A pedal on a cement mixer pulls down a vertical rod to unlock the drum. This part ends the pedal's travel, so that a user who stamps on it doesn't overload the lock.

- It is fixed to the outer face of the mixer's leg, which is flat over 45 mm.
- The rod is 9.5 mm in diameter, centred 8.1 mm from that face. It passes through the part, slides freely and must be steadied there.
- The pedal's underside is 130 mm above the ground at rest and must stop after 15 mm.
- The pedal is welded to the rod. It is 60 mm wide and reaches from 1 mm to 48 mm from the leg.
- Load: a person's full weight, 1,000 N, perhaps at the part's outer edge.
- Mud and slurry must not jam it.
- 3,000 a year.

This is a small shelf, laser cut from 6.35 mm S235 and welded to the leg with its top 115 mm above the ground.

It is 44 mm wide, to sit within the leg's flat, and reaches out 24 mm. With 1,000 N at the outer edge the root sees 24 Nm. The slot leaves 33 mm of width there, or 222 mm³, so 108 MPa. A 4.76 mm plate would see 193 MPa, too near the yield of 235 for something that gets stamped on.

The rod runs so close to the leg that a round hole would leave a strip of only 2.6 mm behind it. I therefore run the slot out through the heel. It is 11 mm wide, which gives the rod 0.75 mm on each side: enough to pass grit, yet close enough to steady it. Towards the leg the open slot leaves 3.3 mm, but there the pedal's heel meets the leg after 1 mm. The outer corners are rounded.

The weld along the top must lie flush, as the pedal's heel comes down on it: a 3 mm fillet there would stop the pedal about 2 mm early. The top edge of the heel therefore has a bevel of 3 mm at 45°, ground on after the laser cutting. The weld fills it and is ground flush, and a 3 mm fillet runs along the underside.

The part in OpenSCAD (millimetres):

```openscad
// Pedal stop. The origin is on the rod's axis, at the part's underside, 108.65 mm above the ground; the leg's face is at x = -heel.

$fn = 96;

THICK = 3.04;
HEAVY = 6.35;
POST = 50.8;
POST_X = 448;
POST_OUT = POST_X + POST / 2;
GUIDE = 22.225;
ROD_X = POST_OUT + GUIDE / 2;
ROD_D = 9.525;
STOP_L = 24;
STOP_W = 44;
LEG_BACK = POST_OUT + THICK;
length = STOP_L;
width = STOP_W;
t = HEAVY;
heel = ROD_X - LEG_BACK;
slot = ROD_D + 1.5;
bevel = 3;  // along the top of the heel, for a weld that is ground flush under the pedal
corner = width / 5;
eps = 0.01;

module lug() {
    difference() {
        linear_extrude(t)
            hull() {
                translate([-heel, -width / 2])
                    square([length - corner, width]);
                for (side = [-1, 1])
                    translate([length - heel - corner, side * (width / 2 - corner)])
                        circle(r = corner);
            }
        rotate([90, 0, 0])
            linear_extrude(width + 2 * eps, center = true)
                polygon([
                    [-heel - eps, t - bevel - eps],
                    [-heel + bevel + eps, t + eps],
                    [-heel - eps, t + eps]
                ]);
    }
}

module notch() {
    translate([0, 0, -eps])
        linear_extrude(t + 2 * eps)
            hull()
                for (x = [-2 * heel, 0])
                    translate([x, 0])
                        circle(d = slot);
}

difference() {
    lug();
    notch();
}
```
